An outdoor electrical box on a mower opens at the top and rear, and needs a lid. The box is 436 mm wide over its ends. From its lower front edge, the hinge line runs 42 mm back at 282 mm height, the ends' rear edges lie about 163 mm back, and their upper rear corners slope at 45 degrees. The box's fixed roof ends 1 mm ahead of the hinge line; a rubber lip strip stuck under it reaches back beneath the lid's edge and serves as a gutter. Foam tape 3 mm thick, stuck inside the lid, seals it against the ends' edges. Two hinges take M5 screws 15 mm behind the hinge line, at 105 and 135 mm either side of the middle. A quarter-turn latch with a 16 mm barrel sits 48 mm right of the middle, as seen from the front, and 46 mm up, to catch a lip inside. The operator, standing behind, needs a stop button and a key switch (22 mm each) and a voltmeter (cut-out 46 × 26 mm) in plain view. Gloved hands open it in the rain. 500 a year.

One sheet with two 45 degree folds covers top, slope and rear, so there is no seam at the folds for rain to enter. A 2 mm gap remains along the hinge line, where the rubber strip under the roof must catch the rain, and the lid stands 2 mm off the ends' edges, which the foam tape fills. I use 1.9 mm DC01, laser cut with all its openings and then folded.

The slope takes 68 mm off the corner and gives a face about 96 mm deep. Stop button, key switch and voltmeter sit there in one row, tilted up toward someone standing behind the machine.

The lid is 452 mm wide, 8 mm beyond the box at each end. The overhang sheds water past the joint and gives gloved fingers an edge to pull. Its lower corners are rounded to 6 mm for the same hands.

The latch hole has two flats, 13.7 mm apart, so the barrel can't turn with the latch. Four 6.4 mm holes take clinch nuts for the hinge screws, as loose nuts would be hard to reach under the top.

The part in FreeCAD (millimetres):

```python
"""Lid."""

import math

import FreeCAD as App
import Part
from FreeCAD import Vector

LIGHT = 1.9
TUBE_H = 50
RAIL_Z = 203
RAIL_TOP = RAIL_Z + TUBE_H / 2
BOX_W = 436
BOX_FRONT = 298
BOX_REAR = 465
BOX_TOP = 510
BOX_SLOPE = 68
BOX_H = BOX_TOP - RAIL_TOP
BOX_D = BOX_REAR - BOX_FRONT
LID_GRIP = 8
HINGE_X, HINGE_Y, CLINCH_HOLE = 120, 340, {5: 6.4, 6: 8.7}
STOP_X, KEY_X, METER_X, METER, LOCK_AT, PANEL_HOLE = -110, 40, 125, (46, 26), (48, 274), 22.3
TORQUE_HINGE_PX = 30  # screw pitch across the pin
TORQUE_HINGE_PY = 30  # screw pitch along the pin
X = Vector(1, 0, 0)
Z = Vector(0, 0, 1)
SIDES = (-1, 1)
SLOPE_WAY = Vector(0, 1, 1).normalize()
PANEL_ROW = Vector(0, BOX_D - 0.65 * BOX_SLOPE, BOX_H - 0.35 * BOX_SLOPE)  # the switches' line on the lid's slope


def hinge_screws(leaf):
    return [(s * HINGE_X + t * TORQUE_HINGE_PY / 2, HINGE_Y + leaf * TORQUE_HINGE_PX / 2) for s in SIDES for t in SIDES]


def edges_at(shape, points):
    """The edges whose middles lie at the points."""
    return [e for e in shape.Edges if any(e.CenterOfMass.distanceToPoint(p) < 0.01 for p in points)]


half = BOX_W / 2 + LID_GRIP  # its edges shed rain, and give a grip
front = HINGE_Y - BOX_FRONT + 1
shift = LIGHT * math.tan(math.radians(22.5))  # from an outer bend to the inner one, along the sheet
outer = [Vector(0, BOX_D, BOX_H - BOX_SLOPE), Vector(0, BOX_D - BOX_SLOPE, BOX_H)]
inner = [Vector(0, BOX_D - LIGHT, BOX_H - BOX_SLOPE - shift), Vector(0, BOX_D - BOX_SLOPE - shift, BOX_H - LIGHT)]

# The section of bent sheet
points = [Vector(0, BOX_D, 4), *outer, Vector(0, front, BOX_H)]
points += [Vector(0, front, BOX_H - LIGHT), *inner[::-1], Vector(0, BOX_D - LIGHT, 4)]
section = Part.Face(Part.makePolygon(points + points[:1]))
section.translate(X * -half)
lid = section.extrude(X * (2 * half))
lid = lid.makeFillet(LIGHT, edges_at(lid, inner))
lid = lid.makeFillet(2 * LIGHT, edges_at(lid, outer))
lid = lid.makeFillet(6, edges_at(lid, [Vector(s * half, BOX_D - LIGHT / 2, 4) for s in SIDES]))

cuts = []
for x, y in hinge_screws(1):
    cuts.append(Part.makeCylinder(CLINCH_HOLE[5] / 2, 4 * LIGHT, Vector(x, y - BOX_FRONT, BOX_H - 2 * LIGHT)))
for x in (STOP_X, KEY_X):
    cuts.append(Part.makeCylinder(PANEL_HOLE / 2, 4 * LIGHT, PANEL_ROW + X * x - SLOPE_WAY * (2 * LIGHT), SLOPE_WAY))

meter = Part.makeBox(METER[0], METER[1], 4 * LIGHT, Vector(-METER[0] / 2, -METER[1] / 2, -2 * LIGHT))
meter.Placement = App.Placement(PANEL_ROW + X * METER_X, App.Rotation(X, -45))
cuts.append(meter)

lock_x, lock_z = LOCK_AT[0], LOCK_AT[1] - RAIL_TOP
lock = Part.makeCylinder(8.1, 4 * LIGHT, Vector(lock_x, BOX_D + 2 * LIGHT, lock_z), Vector(0, -1, 0))
flats = Part.makeBox(13.7, 6 * LIGHT, 17, Vector(lock_x - 13.7 / 2, BOX_D - 3 * LIGHT, lock_z - 17 / 2))
cuts.append(lock.common(flats))

result = lid.cut(cuts).removeSplitter()
Part.show(result)
```
